Closing the underside of a pool robot's motor box, this lid must keep out water at 0.5 bar and carry what lies at the bottom of the box. Measured from the centre of the box's sealing face, z up, the mouth is 92 × 272 mm inside a 4 mm wall, and the flange of 122 × 302 mm has pilot holes for 3.5 mm screws at x ±55.5, every 46 mm from y −138 to 138, and at y ±146.5 on the centreline. Inside come a circuit board with holes at x ±35, y −120 and −46, its underside at z 1, and at y 70 a drying sachet of 30 × 52 × 20.6 mm, under a motor that hangs down to z 14.5; below, a perforated guard is screwed on at x ±24, y ±105, with its inner face at z −15.8. The yearly need is 8,000.

The sachet sets the depth: 20.6 mm under a motor at 14.5 mm needs a floor at −6.1 mm or lower. I put it at −6.6 mm, so the lid becomes a shallow tray.

Its floor is 3.4 mm thick and spans 86 mm. At 0.5 bar, taken as simply supported, it sees about 24 MPa, which glass-filled PP carries. Moulding gives the tray, bosses and groove in one piece.

A groove 3.9 mm wide and 2.3 mm deep lies opposite the end of the box wall. It takes a 3 mm cord, squeezed by 0.7 mm. A low rim enters the mouth with about 0.3 mm of play on each side at its foot and 0.5 mm at its tip, and centres the lid before the 16 screws pull it up.

Four posts carry the board, so it comes out with the lid. A 12 mm high frame keeps the sachet in place, and four bosses underneath hold the guard.

The part in build123d (millimetres):

```python
"""Box lid. The box's sealing face, z 0 in the brief, lies at z = 86 here."""

from math import radians, tan
from build123d import *

CUT = Mode.SUBTRACT
DRAFT = 1
FINE_DRAFT = 0.6
SMALL_PILOT = 2.3
SMALL_BOSS = 6.5
MEDIUM_CLEAR = 3.9
BOX_X = 50
BOX_Y = 140
BOX_R = 8
BOX_WALL = 4
BOX_BOTTOM = 86
BOX_FLANGE, BOX_FLANGE_T, BOX_RIB_PITCH = 11, 4.4, 23
END_SCREW_Y = 146.5
END_SCREWS = [(0, -END_SCREW_Y), (0, END_SCREW_Y)]
BOX_SCREWS = [(s * (BOX_X + BOX_FLANGE / 2), 2 * BOX_RIB_PITCH * k) for s in (-1, 1) for k in range(-3, 4)] + END_SCREWS
BOX_LID_BOTTOM, BOX_LID_WALL = 76, 3.4
GROOVE_W = 3.9
GROOVE_DEEP = 2.3
SACHET_Y, SACHET_SIZE = 70, (30, 52, 20.6)
BOARD_Y = -83
BOARD_Z = 87
BOARD_HOLES = [(a * 35, b * 37) for a in (-1, 1) for b in (-1, 1)]
GUARD_Z = 68
GUARD_T = 2.2
GUARD_SCREWS = [(a * 24, b * 105) for a in (-1, 1) for b in (-1, 1)]


def lean(height, angle=DRAFT):
    """How far a drafted wall runs in over a height."""
    return height * tan(radians(angle))


def level(z):
    return Plane.XY.offset(z)


def post(places, d, z0, z1, draft=FINE_DRAFT, mode=Mode.ADD):
    """Round bosses, pins or holes, d across at z0 and narrowing toward z1."""
    tip = d / 2 - lean(abs(z1 - z0), draft)
    low, high = (d / 2, tip) if z1 > z0 else (tip, d / 2)
    with Locations(*[(x, y, (z0 + z1) / 2) for x, y in places]):
        Cone(low, high, abs(z1 - z0), mode=mode) if draft else Cylinder(d / 2, abs(z1 - z0), mode=mode)


def hole(places, d, z0, z1):
    post(places, d, z0, z1, 0, CUT)


def cored(places, d, mouth, end):
    """Moulded holes with draft, d across half way down."""
    post(places, d + lean(abs(end - mouth), FINE_DRAFT), mouth, end, FINE_DRAFT, CUT)


def rib(places, width, length, z0, z1, draft=FINE_DRAFT, mode=Mode.ADD):
    """Ribs, pads or windows, width by length at z0 and narrowing toward z1."""
    less = 2 * lean(abs(z1 - z0), draft)
    for x, y in places:
        with BuildSketch(Plane((x, y, z0))) as root:
            Rectangle(width, length)
        with BuildSketch(Plane((x, y, z1))) as tip:
            Rectangle(width - less, length - less)
        loft([root.sketch, tip.sketch], ruled=True, mode=mode)


def skin(outline, *rows, mode=Mode.ADD):
    """A drafted body through rows of (z, how far the outline has grown there)."""
    return loft([level(z) * outline(grow) for z, grow in rows], ruled=True, mode=mode)


def rounded(x, y, radius):
    """The outline of a rectangle of half sizes x and y with round corners."""
    def outline(grow):
        with BuildSketch() as sketch:
            RectangleRounded(2 * (x + grow), 2 * (y + grow), radius + grow)
        return sketch.sketch
    return outline


box_outline = rounded(BOX_X, BOX_Y, BOX_R)
BOARD_SCREWS = [(x, BOARD_Y + y) for x, y in BOARD_HOLES]

under, floor = BOX_BOTTOM - BOX_FLANGE_T, BOX_LID_BOTTOM + BOX_LID_WALL
with BuildPart() as lid:
    skin(box_outline, (BOX_BOTTOM, BOX_FLANGE), (under, BOX_FLANGE - 0.06))
    skin(box_outline, (under + 1, -BOX_WALL), (BOX_LID_BOTTOM, -BOX_WALL - 0.3))
    skin(box_outline, (BOX_BOTTOM - 1, -BOX_WALL - 0.2), (BOX_BOTTOM + 3, -BOX_WALL - 0.5))  # pilot in the box's mouth
    skin(box_outline, (BOX_BOTTOM + 4, -BOX_WALL - 3), (floor, -BOX_WALL - 3.3), mode=CUT)
    with BuildSketch(level(BOX_BOTTOM)):
        add(box_outline(-BOX_WALL / 2 + GROOVE_W / 2))
        add(box_outline(-BOX_WALL / 2 - GROOVE_W / 2), mode=CUT)
    extrude(amount=-GROOVE_DEEP, mode=CUT)
    hole(BOX_SCREWS, MEDIUM_CLEAR, under - 1, BOX_BOTTOM + 1)
    post(GUARD_SCREWS, SMALL_BOSS + 0.5, BOX_LID_BOTTOM + 1, GUARD_Z + GUARD_T)
    post(GUARD_SCREWS, SMALL_BOSS, floor - 1, floor + 1)
    cored(GUARD_SCREWS, SMALL_PILOT, GUARD_Z, floor - 1)
    post(BOARD_SCREWS, SMALL_BOSS, floor - 1, BOARD_Z)  # the board comes out with the lid
    cored(BOARD_SCREWS, SMALL_PILOT, BOARD_Z + 1, floor - 1)
    rib([(0, SACHET_Y)], SACHET_SIZE[0] + 4.2, SACHET_SIZE[1] + 4.2, floor - 1, floor + 12)  # pocket for the desiccant, under a motor
    rib([(0, SACHET_Y)], SACHET_SIZE[0] + 0.4, SACHET_SIZE[1] + 0.4, floor + 13, floor, FINE_DRAFT, CUT)

result = lid.part
```
